This is the magnetic heart of a hand-cranked generator's armature. It turns at 20 turns a second between two steel poles and carries the coil.

- The poles form a tunnel 34.6 mm in diameter; the air gap should be 0.2 to 0.5 mm.
- Flux of about 0.25 mWb must pass through the coil and reverse twice a turn.
- The coil has 3,400 turns of 0.16 mm wire. Each side of it needs a section of about 160 mm², plus 0.3 mm of lining all round, and it must stay inside the core's circle.
- End caps seat on the two end faces, 62 mm apart. Each has a recess 31 mm in diameter and 1.5 mm deep, and two M3 screws 25 mm apart.
- The maker has no press tools, and needs 1,000 a year.

Thin laminations would need a press, so the core is one sand casting in ductile iron, annealed to be magnetically soft, then turned and tapped.

It is 34 mm in diameter, which leaves a 0.3 mm gap. The section is an H: two pole shoes joined by a web 8 mm thick and 38 mm long. The web's rounded section is about 290 mm², so 0.25 mWb gives 0.86 T.

The window for the wire is 18 mm wide at the mould's parting and opens outward with 2° of draft. A coil built up 9.5 mm round the web stays inside the 17 mm radius. At each end 12 mm is free for the wire to cross. Corners of 2 mm radius protect the lining.

Registers of 30.95 mm centre the caps. They are 2 mm long, so the caps seat on the end faces and not on their rims.

The part in FreeCAD (millimetres):

```python
"""Core."""

import FreeCAD as App
import Part
from FreeCAD import Vector
from math import radians, tan

PLAY = 0.05
CORE_D = 34
CORE_L = 62
WINDOW_W = 18
WEB_T = 8
WEB_L = 38
WEB_R = 2
DRAFT = 2
REGISTER_D = 31
REGISTER_L = 1.5
CAP_SCREW_R = 12.5
M3_TAP = 7


def core_window():
    """The room for the wire, all round the web; its sides have draft from the parting at x = 0."""
    flare = WINDOW_W / 2 + CORE_D * tan(radians(DRAFT))
    x, z = WEB_T / 2, (WEB_L - WEB_T) / 2
    a, b = Vector(-x, -flare, -z), Vector(-x, -flare, z)
    c, d = Vector(x, -flare, z), Vector(x, -flare, -z)
    outline = Part.Wire([
        Part.LineSegment(a, b).toShape(),
        Part.Arc(b, Vector(0, -flare, WEB_L / 2), c).toShape(),
        Part.LineSegment(c, d).toShape(),
        Part.Arc(d, Vector(0, -flare, -WEB_L / 2), a).toShape(),
    ])
    web = Part.Face(outline).extrude(Vector(0, 2 * flare, 0))

    points = [
        (0, WINDOW_W / 2), (-CORE_D, flare), (-CORE_D, -flare),
        (0, -WINDOW_W / 2), (CORE_D, -flare), (CORE_D, flare),
    ]
    profile = Part.makePolygon([Vector(px, py, -CORE_L) for px, py in points + points[:1]])
    window = Part.Face(profile).extrude(Vector(0, 0, 2 * CORE_L)).cut(web)

    # the rims of the web, where it meets the drafted sides
    rims = []
    for edge in window.Edges:
        mid = edge.CenterOfMass
        if abs(mid.x) < WEB_T and abs(mid.y) > WINDOW_W / 2 and abs(mid.z) < WEB_L / 2 + 1:
            rims.append(edge)
    return window.makeFillet(WEB_R, rims)


register = (REGISTER_D - PLAY, REGISTER_L + 0.5)
body_l = CORE_L - 2 * register[1]
body = Part.makeCylinder(CORE_D / 2, body_l, Vector(0, 0, -body_l / 2))
body = body.fuse(Part.makeCylinder(register[0] / 2, CORE_L, Vector(0, 0, -CORE_L / 2)))
result = body.removeSplitter().cut(core_window())

for y in (-CAP_SCREW_R, CAP_SCREW_R):
    for z in (-CORE_L / 2, CORE_L / 2 - M3_TAP):
        result = result.cut(Part.makeCylinder(3 / 2, M3_TAP, Vector(0, y, z)))

Part.show(result)
```
